- Driven pulley of a small shuttle's travel axis; an encoder on the motor has to know where the shaft is, so no play is allowed between pulley and shaft.
- Ratio 3.75 to 1 from a 16-tooth pulley, GT2 belt with 2 mm pitch, 6 mm wide.
- Datum: the outer face of the shaft's ball bearing. The belt runs from 3.3 to 9.3 mm out, and a retaining ring sits at 9.8 mm.
- Shaft: 4.99 mm, with a flat 1.8 mm from its axis that starts 2.3 mm out.
- The bearing's inner ring is 6.7 mm across; only that may be touched, as the outer ring stands still. Between them, out to 8.6 mm, the shield is sunk by 0.3 mm.
- Peak torque 0.24 N m, both ways.
- Dry, unlubricated, room temperature. Yearly need: 6,000.

3.75 x 16 gives 60 teeth, about 37.7 mm across the tips. At 0.24 N m the belt pulls with only 0.24 / 0.0191 = 12.6 N, so acetal is strong enough, and moulding makes the teeth and the bore in one shot.

The rim is 7 mm wide, which leaves the belt 0.5 mm on each side. A 2 mm web in its middle joins it to a 9.5 mm hub, so there is no thick section to sink and pull the teeth out of round.

Play is the main point. The D-shaped bore is 0.08 mm smaller than the shaft and is pressed on, round and flat alike. A tapered mouth 1 mm long finds the flat first. Toward the bearing the hub runs on with a clear bore and ends in a 7.2 mm collar, 0.1 mm from the bearing, so the hub stays away from the outer ring.

The model, in build123d:

```python
"""Travel pulley. Toothed rim, web and hub with a D bore; z = 0 is the rim's inner edge"""

from math import pi
from build123d import *

INSIDE_R = 0.7
LEAD_IN = 0.3
PLATE_X = 146.5
PLATE_T = 2.5
PLATE_BACK = PLATE_X + PLATE_T
PITCH = 2
PITCH_LINE = 0.254
GROOVE_D = 1.2
TOOTH_SINK = 0.15
TRAVEL_TEETH = 60
PULLEY_X = 152
PULLEY_FACE = 7
FLANGE_T = 0.6
COLLAR_D = 7.2
SHAFT_D = 5
BEARING_FLANGE = (11.6, 0.8)
PULLEY_FLAT = 1.8
SLIP = 0.01
HUB_PRESS = 0.08
HUB_TAPER = (1, 20)
JOURNAL_D = SHAFT_D - SLIP
REAR_BEARING_X = PLATE_BACK + BEARING_FLANGE[1]
TRAVEL_FACE_X = PULLEY_X + FLANGE_T


def oblong(u0, u1, v0, v1, radius=0):
    with BuildSketch() as sketch:
        with Locations(((u0 + u1) / 2, (v0 + v1) / 2)):
            Rectangle(abs(u1 - u0), abs(v1 - v0))
        if radius:
            fillet(sketch.vertices(), radius)
    return sketch.sketch


def discs(d, *centres):
    with BuildSketch() as sketch:
        with Locations(*(centres or [(0, 0)])):
            Circle(d / 2)
    return sketch.sketch


def prism(sketch, axis, start, end, angle=0):
    """The sketch drawn out along x (it lies in y, z), y (in x, z) or z (in x, y); it narrows from start to end by the draft angle."""
    plane = {"x": Plane.YZ.offset(start), "y": Plane.XZ.offset(-start), "z": Plane.XY.offset(start)}[axis]
    way = Vector(*(float(axis == a) for a in "xyz")) * (1 if end > start else -1)
    with BuildPart() as feature:
        extrude(plane * sketch, amount=abs(end - start), dir=way)
    if not angle:
        return feature.part
    sides = lambda solid: [f for f in solid.faces() if abs(f.normal_at().dot(way)) < 0.5]
    return Compound([s.draft(sides(s), Plane(plane.origin, z_dir=way), angle) for s in feature.solids()])


def raise_(sketch, axis, start, end, angle=0):
    add(prism(sketch, axis, start, end, angle))


def sink(sketch, axis, start, end, angle=0):
    add(prism(sketch, axis, start, end, angle), mode=Mode.SUBTRACT)


def pocket(sketch, axis, start, end, angle):
    """A recess whose floor is rounded into its walls."""
    with BuildPart() as room:
        raise_(sketch, axis, start, end, angle)
        fillet(room.faces().sort_by(Axis((0, 0, 0), [float(axis == a) for a in "xyz"]))[-1 if end > start else 0].edges(), INSIDE_R)
    add(room.part, mode=Mode.SUBTRACT)


def tip_radius(teeth):
    return teeth * PITCH / (2 * pi) - PITCH_LINE


def pulley_section(teeth):
    with BuildSketch() as sketch:
        Circle(tip_radius(teeth))
        with PolarLocations(tip_radius(teeth) - TOOTH_SINK, teeth):
            Circle(GROOVE_D / 2, mode=Mode.SUBTRACT)
    return sketch.sketch


def d_bore(shaft_d, flat, mouth, end):
    """A press fit on a shaft with a flat; its tapered mouth finds the flat."""
    section = lambda play: discs(shaft_d + play) - oblong(flat + play / 2, shaft_d, -shaft_d, shaft_d)
    long, angle = HUB_TAPER
    sink(section(-HUB_PRESS), "z", mouth, end)
    sink(section(2 * LEAD_IN), "z", mouth, mouth + (long if end > mouth else -long), angle)


foot, inside = REAR_BEARING_X + 0.1 - TRAVEL_FACE_X, 2 * tip_radius(TRAVEL_TEETH) - 5
web = (PULLEY_FACE / 2 - 1, PULLEY_FACE / 2 + 1)
with BuildPart() as pulley:
    raise_(pulley_section(TRAVEL_TEETH), "z", 0, PULLEY_FACE)
    for face, floor in zip((0, PULLEY_FACE), web):
        pocket(discs(inside) - discs(9.5), "z", face, floor, 2)
    raise_(discs(9.5), "z", 0, foot + 0.6, 2)
    raise_(discs(COLLAR_D), "z", foot, foot + 0.6)
    sink(discs(JOURNAL_D + 2 * LEAD_IN), "z", foot, 0)
    d_bore(JOURNAL_D, PULLEY_FLAT, 0, PULLEY_FACE)

result = pulley.part
```
